- Job: carries equipment in a 1U pull-out rack shelf and is pulled by hand from the front.
- Datum: x = 0 at mid-width, y = 0 at the front posts' face, z = 0 at mid-unit. Positions are with the shelf shut.
- Equipment: 350 × 380 mm, 20 kg spread, cooled from below (40% open).
- Slides: on each side, 11 mm spacers seat at x = ±203.8, at (y, z) = (297, 7.5) and (571, −7), held by M4 countersunk screws from inside, which also bond the tray electrically to the slides.
- Cable arm: a 4 mm pin at x = −192.5, y = 524 (or x = +192.5), its top leaning 1° to the left. The link rests at z = 14, and its lower flange's underside is at −10.5. The pin's cross hole begins at −16.8. The arm needs the space behind y = 515.
- Room: z = ±22.2, sag included.
- Pull up to 150 N.
- Indoor, dusty. 3,000 a year.

The floor has to be stiff, open and low, so the tray is one 2.5 mm S235 sheet, turret-punched, folded and powder-coated. Its underside is at z = −16, which leaves 6.2 mm for sag.

Vent slots of 75 × 7 mm at 10 mm pitch leave 3 mm webs, wider than the sheet is thick, so they punch cleanly. With the lengthwise strap slots they open about half the floor.

The walls stand 36.5 mm high overall and stiffen the edges. Twelve 24 mm windows lighten each. The screw holes are countersunk 8.4 mm, so the heads stay clear of the equipment. The countersinks are masked from the powder and stay bare, because the tray is bonded through them.

The floor ends at y = 472, ahead of the arm. Narrow strips run on to y = 600. A tab folded in from each wall at z = 14 carries the link, and the strip below steadies the pin. Both 4.1 mm holes are drilled together at 1° after bending. They are masked too: a coat of 0.06 mm would close them to 3.98 mm, too tight for the 4 mm pin.

In front, a 100 × 20 mm slot makes the handle. A 150 N pull puts about 37 MPa in its 11 mm bar.

The model, in FreeCAD:

```python
"""Tray."""

import math

import FreeCAD as App
import Part
from FreeCAD import Vector

T, BEND_R = 2.5, 2  # thickness of the sheet and inner radius of its bends
CORNER_R, BIG_R, INSIDE_R = 5, 15, 12.5
LAP = 0.5  # the section of a bend runs so far into the flats beside it
LEVEL = 7.5  # height of the front spacers above mid-unit
TRAY_RIDERS = [(297, LEVEL), (571, -7)]  # y, z of the spacers; the rear screw's countersink stands clear of the wall's bend
END_PLAY = 0.4
SPACER_T = 3
SCREW_HOLE = 5
SINK_D = 8.4
GAP = SPACER_T + END_PLAY / 2
LEAF_T = 0.8
OUTER_X = 219
CENTRE_X = OUTER_X - T - SPACER_T - LEAF_T - GAP - T  # inner face of the slide's centre member, which runs outside the wall
TRAY_X, TRAY_L = CENTRE_X - GAP, 600
FLOOR_Z, WALL_Z = -16, 20.5  # the floor sags 4 to 6 under its rated load, and is set so far inside its unit
FLOOR_Y = (31, 472)
NOSE_X, TAIL_X = 190.5, 181.5  # inner edges of the floor strips ahead of and behind the floor
HANDLE_X, GRIP_L, GRIP_W = 62.5, 100, 20
VENT_L, VENT_W, VENT_Y, VENT_PITCH, COLUMN_PITCH = 75, 7, 50, 10, 78
MIDDLE_ROWS = [(0, 5), (6, 13), (20, 14), (35, 5), (41, 1)]  # first row and count
SIDE_ROWS = [(0, 1), (10, 5), (24, 6), (39, 1), (41, 1)]
STRAP_Y = [VENT_Y + VENT_PITCH * row for row in (2.6, 7.4, 16.6, 21.4, 31.6, 36.4)]  # blocks of lengthwise slots
STRAP_L, STRAP_PITCH, STRAP_COUNT = 35, 11.5, 7
HEEL_X, HEEL_Z, HEEL_R = 197, -10.5, 1.5  # strap slots through the bend at the foot of the wall
WINDOW_D, WINDOW_Y, WINDOW_Z, WINDOW_PITCH, WINDOWS = 24, 28, 4.5, 41.4, 12
KEY_Y, KEY_L = WINDOW_Y + (WINDOWS - 1) * WINDOW_PITCH, 17  # the last window opens into the bend
HEELS = [(y, STRAP_L) for y in STRAP_Y] + [(KEY_Y, KEY_L), (KEY_Y + 28, KEY_L)]
NOSE_HOLE = (10, 11)
WALL_L, TAIL_Z = 506, 7
TAIL_HOLE_D, TAIL_HOLES = 10, [(y, -1.5) for y in (535, 553, 589)]
PIN_HOLE = 4.1  # drilled in line after bending
FRONT_PIN = (-192.5, 524)
TAB_W, TAB_END = 20, 6
TAB_Z = 14  # the front link hangs on the tray's tab
HOLE_TILT = 1
FLOOR_FRONT = [(HANDLE_X, 0, BIG_R), (HANDLE_X, FLOOR_Y[0], INSIDE_R), (NOSE_X, FLOOR_Y[0], INSIDE_R), (NOSE_X, 0, CORNER_R)]
FLOOR_REAR = [(TAIL_X, TRAY_L, CORNER_R), (TAIL_X, FLOOR_Y[1], INSIDE_R)]
WALL_FRONT = [(0, WALL_Z, BIG_R), (WALL_L, WALL_Z, CORNER_R), (WALL_L, TAIL_Z, 0)]
WALL_REAR = [(TRAY_L, TAIL_Z, CORNER_R)]
GRIP_Y = FLOOR_Y[0] - GRIP_W / 2
VENT_BLOCKS = [(column * COLUMN_PITCH, VENT_Y + row * VENT_PITCH, count) for column in range(-2, 3) for row, count in (SIDE_ROWS if abs(column) == 2 else MIDDLE_ROWS)]
SIDES = (-1, 1)


def plate(placement, corners):
    """A flat sheet from corners (u, v, radius)."""
    points = [Vector(u, v, 0) for u, v, _ in corners]
    sheet = Part.Face(Part.makePolygon(points + points[:1])).extrude(Vector(0, 0, T))
    for u, v, radius in corners:
        if radius:
            middle = Vector(u, v, T / 2)
            sheet = sheet.makeFillet(radius, [edge for edge in sheet.Edges if edge.CenterOfMass.isEqual(middle, 1e-4)])
    sheet.Placement = placement
    return sheet


def bent_strip(edge_x, bend_z, edge_z, way, y, width):
    """A strip bent from a flat ending at edge_x into the wall, up to edge_z; way is 1 with the flat above the bend, -1 below."""

    def at(x, z):
        return Vector(x, y, z)

    def on_bend(radius):
        reach = radius * math.sqrt(0.5)
        return at(heel_x + reach, bend_z + way * reach)

    outer_z, inner_z = bend_z + way * (T + BEND_R), bend_z + way * BEND_R
    section = [
        Part.LineSegment(at(edge_x, outer_z), at(heel_x, outer_z)),
        Part.Arc(at(heel_x, outer_z), on_bend(T + BEND_R), at(TRAY_X, bend_z)),
        Part.LineSegment(at(TRAY_X, bend_z), at(TRAY_X, edge_z)),
        Part.LineSegment(at(TRAY_X, edge_z), at(TRAY_X - T, edge_z)),
        Part.LineSegment(at(TRAY_X - T, edge_z), at(TRAY_X - T, bend_z)),
        Part.Arc(at(TRAY_X - T, bend_z), on_bend(BEND_R), at(heel_x, inner_z)),
        Part.LineSegment(at(heel_x, inner_z), at(edge_x, inner_z)),
        Part.LineSegment(at(edge_x, inner_z), at(edge_x, outer_z)),
    ]
    wire = Part.Wire([curve.toShape() for curve in section])
    return Part.Face(wire).extrude(Vector(0, width, 0))


def wall_hole(diameter, y, z):
    """A cutter through the wall, from its outer face inwards."""
    return Part.makeCylinder(diameter / 2, wall_depth, Vector(TRAY_X, y, z), Vector(-1, 0, 0))


def rounded(box):
    """A box with its short edges rounded, to cut a heel slot."""
    return box.makeFillet(HEEL_R, [edge for edge in box.Edges if edge.Length < T + BEND_R + 0.1])


def floor_slot(length, width, x, y, angle=0):
    """A cutter for a round-ended slot through the floor."""
    a, r = (length - width) / 2, width / 2
    outline = [
        Part.LineSegment(Vector(-a, -r, 0), Vector(a, -r, 0)),
        Part.Arc(Vector(a, -r, 0), Vector(a + r, 0, 0), Vector(a, r, 0)),
        Part.LineSegment(Vector(a, r, 0), Vector(-a, r, 0)),
        Part.Arc(Vector(-a, r, 0), Vector(-a - r, 0, 0), Vector(-a, -r, 0)),
    ]
    wire = Part.Wire([curve.toShape() for curve in outline])
    slot = Part.Face(wire).extrude(Vector(0, 0, T + BEND_R))
    slot.Placement = App.Placement(Vector(x, y, FLOOR_Z), App.Rotation(Vector(0, 0, 1), angle))
    return slot


heel_x, heel_z = TRAY_X - T - BEND_R, FLOOR_Z + T + BEND_R  # where the bend meets floor and wall
tab_x, tab_y = -FRONT_PIN[0] - TAB_END, FRONT_PIN[1]
tab_bend_z = TAB_Z - T - BEND_R

foot = bent_strip(heel_x - LAP, heel_z, heel_z + LAP, -1, 0, TRAY_L)
wall = plate(
    App.Placement(Vector(TRAY_X - T, 0, 0), App.Rotation(Vector(1, 1, 1), 120)),  # u along y, v along z
    [(0, heel_z, 0), *WALL_FRONT, *WALL_REAR, (TRAY_L, heel_z, 0)],
)
tab = bent_strip(tab_x, tab_bend_z, TAIL_Z, 1, tab_y - TAB_W / 2, TAB_W)
tab_corners = [
    edge
    for edge in tab.Edges
    if abs(edge.CenterOfMass.x - tab_x) < 1e-4 and abs(edge.CenterOfMass.z - (TAB_Z - T / 2)) < 1e-4
]
tab = tab.makeFillet(CORNER_R, tab_corners)
side = foot.fuse(wall).fuse(tab).removeSplitter()

# windows and holes of the wall
wall_depth = TRAY_X - heel_x
windows = [wall_hole(WINDOW_D, WINDOW_Y + k * WINDOW_PITCH, WINDOW_Z) for k in range(WINDOWS)]
key = Part.makeBox(wall_depth, KEY_L, WINDOW_Z - heel_z, Vector(heel_x, KEY_Y - KEY_L / 2, heel_z))
tail_holes = [wall_hole(TAIL_HOLE_D, y, z) for y, z in TAIL_HOLES]
nose_hole = wall_hole(SCREW_HOLE, *NOSE_HOLE)
side = side.cut(windows).cut(key).cut(tail_holes).cut(nose_hole)
for y, z in TRAY_RIDERS:
    sink = Part.makeCone(
        SINK_D / 2, SCREW_HOLE / 2, (SINK_D - SCREW_HOLE) / 2, Vector(TRAY_X - T, y, z), Vector(1, 0, 0)
    )
    side = side.cut(wall_hole(SCREW_HOLE, y, z)).cut(sink)

# one half of the tray, with the slots through its bend
floor = plate(
    App.Placement(Vector(0, 0, FLOOR_Z), App.Rotation()),
    [(0, 0, 0), *FLOOR_FRONT, (heel_x, 0, 0), (heel_x, TRAY_L, 0), *FLOOR_REAR, (0, FLOOR_Y[1], 0)],
)
half = side.fuse(floor).removeSplitter()
for y, length in HEELS:
    in_wall = rounded(
        Part.makeBox(wall_depth, length, -FLOOR_Z, Vector(heel_x, y - length / 2, HEEL_Z + FLOOR_Z))
    )
    in_floor = rounded(
        Part.makeBox(2 * (TRAY_X - HEEL_X), length, T + BEND_R, Vector(HEEL_X, y - length / 2, FLOOR_Z))
    )
    half = half.cut(in_wall).cut(in_floor)
tray = half.fuse(half.mirror(Vector(0, 0, 0), Vector(1, 0, 0))).removeSplitter()

# grip, vents and lengthwise slots of the floor
grip = floor_slot(GRIP_L, GRIP_W, 0, GRIP_Y)
vents = [
    floor_slot(VENT_L, VENT_W, x, y + k * VENT_PITCH)
    for x, y, count in VENT_BLOCKS
    for k in range(count)
]
straps = [
    floor_slot(STRAP_L, VENT_W, s * 2 * COLUMN_PITCH + (k - (STRAP_COUNT - 1) / 2) * STRAP_PITCH, y, 90)
    for y in STRAP_Y
    for s in SIDES
    for k in range(STRAP_COUNT)
]
tray = tray.cut(grip).cut(vents).cut(straps)

# pin holes through tabs and floor
for s in SIDES:
    pin_hole = Part.makeCylinder(PIN_HOLE / 2, 4 * WALL_Z, Vector(0, 0, -2 * WALL_Z))
    pin_hole.rotate(Vector(0, 0, 0), Vector(0, 1, 0), -HOLE_TILT)
    pin_hole.translate(Vector(s * FRONT_PIN[0], tab_y, 0))
    tray = tray.cut(pin_hole)

result = tray
Part.show(result)
```
